Please design the seal between a machined aluminium end face and a flat steel plate in an air actuator. One goes in each of 5,000 units a year.

From the actuator's mounting face (y up) and centre line (x), the openings to seal are two 21 mm cylinders at (±16.5, 18) and two 3 mm air galleries at (±24.5, 32). A lead-in chamfer widens each cylinder to 21.8 mm at the end face. Any of the four openings may hold 10 bar while its neighbour is empty, and this changes at every stroke.

The gap between the faces is 1.4 mm, held by metal. The surrounding recess wall runs 2.7 mm outside the cylinders and galleries. Between the cylinders the recess is open from y 5.8 to 30.2, with no wall there to lean on. The air carries oil mist and some water. It is fitted dry by hand.

Four openings at changing pressures need four closed sealing lines, yet four loose rings would be slow to place. I mould one piece in NBR, which stands oil mist and water.

A 1 mm web carries the beads. It is thinner than the 1.4 mm gap, so it isn't squeezed and adds no closing force. The beads are 1.8 mm thick over both faces, which gives (1.8 - 1.4) / 1.8 = 22% squeeze. They are 1.4 mm wide with rounded crowns and run 0.9 mm outside each cylinder and gallery. At a cylinder the chamfer takes 0.4 mm of that, which leaves 0.5 mm of flat face inside the bead.

At the outer side the recess wall backs the web when air pushes the rubber outward. Between the cylinders there is none, so two straight beads, 10 mm apart, join the two cylinder rings and prop one against the other. Corners where beads meet are rounded by 0.4 mm.

CAD program (CadQuery, mm):

```python
"""End gasket. A bead runs round each bore and each gallery; two more brace the bores' beads against the air where the recess has no wall."""

from math import acos, atan2, cos, hypot, pi, sin
import cadquery as cq

BORE_D, BORE_Y, BORE_Z = 21, 16.5, 18
PORT_Y = 24.5
PORT_Z = 32
GALLERY_D = 3  # the air galleries, centred on PORTS
BORES = [(side * BORE_Y, BORE_Z) for side in (-1, 1)]
PORTS = [(side * PORT_Y, PORT_Z) for side in (-1, 1)]
GASKET_T = 1.8
GASKET_WEB = 1
GASKET_LAND = 2.5
GASKET_MARGIN, BEAD_MARGIN = 0.6, 0.9  # from a bore or gallery to the web's edge, and to its bead
BEAD_W, BEAD_R, BEAD_BLEND_R, BRACE_SPACING = 1.4, 0.6, 0.4, 10
BRIDGE_H = 24  # of the web between the bores


def teardrop(margin, side=1):
    """The part of the web that runs round one bore and its gallery, its outline margin away from both."""
    big, small = (side * BORE_Y, BORE_Z), (side * PORT_Y, PORT_Z)
    big_r, small_r = BORE_D / 2 + margin, GALLERY_D / 2 + margin
    dx, dy = small[0] - big[0], small[1] - big[1]
    way = atan2(dy, dx)
    spread = acos((big_r - small_r) / hypot(dx, dy))
    left, right = way + spread, way - spread

    def rim(centre, radius, angle):
        return (centre[0] + radius * cos(angle), centre[1] + radius * sin(angle))

    return (
        cq.Workplane("XY", origin=(0, 0, -GASKET_WEB / 2))
        .moveTo(*rim(big, big_r, left))
        .threePointArc(rim(big, big_r, way + pi), rim(big, big_r, right))
        .lineTo(*rim(small, small_r, right))
        .threePointArc(rim(small, small_r, way), rim(small, small_r, left))
        .close()
        .extrude(GASKET_WEB)
    )


def discs(places, radius, height):
    """A disc at each place; their middles lie at z = 0."""
    return cq.Workplane("XY").pushPoints(places).cylinder(height, radius)


def sharp_corner(edge):
    """Where two beads run into each other; the circles' seams lie level with their centres."""
    y = edge.Center().y
    return abs(y - BORE_Z) > 0.01 and abs(y - PORT_Z) > 0.01


openings = ((BORES, BORE_D), (PORTS, GALLERY_D))

# Both teardrops and the bridge between them
web = (
    cq.Workplane("XY", origin=(0, BORE_Z, 0))
    .box(2 * BORE_Y, BRIDGE_H, GASKET_WEB)
    .union(teardrop(GASKET_LAND, -1))
    .union(teardrop(GASKET_LAND, 1))
    .edges("|Z")
    .filter(lambda e: abs(abs(e.Center().y - BORE_Z) - BRIDGE_H / 2) < 0.001)
    .fillet(GASKET_LAND)
)
for places, diameter in openings:
    web = web.cut(discs(places, diameter / 2 + GASKET_MARGIN, GASKET_T))

beads = (
    cq.Workplane("XY", origin=(0, BORE_Z, 0))
    .rarray(1, BRACE_SPACING, 1, 2)
    .box(2 * BORE_Y, BEAD_W, GASKET_T)
)
for places, diameter in openings:
    beads = beads.union(discs(places, diameter / 2 + BEAD_MARGIN + BEAD_W, GASKET_T))
    beads = beads.cut(discs(places, diameter / 2 + BEAD_MARGIN, 2 * GASKET_T))
beads = beads.edges("|Z").filter(sharp_corner).fillet(BEAD_BLEND_R)
beads = beads.faces("|Z").edges().fillet(BEAD_R)

# A web with rounded beads on both faces; its middle lies at z = 0
result = web.union(beads)
```
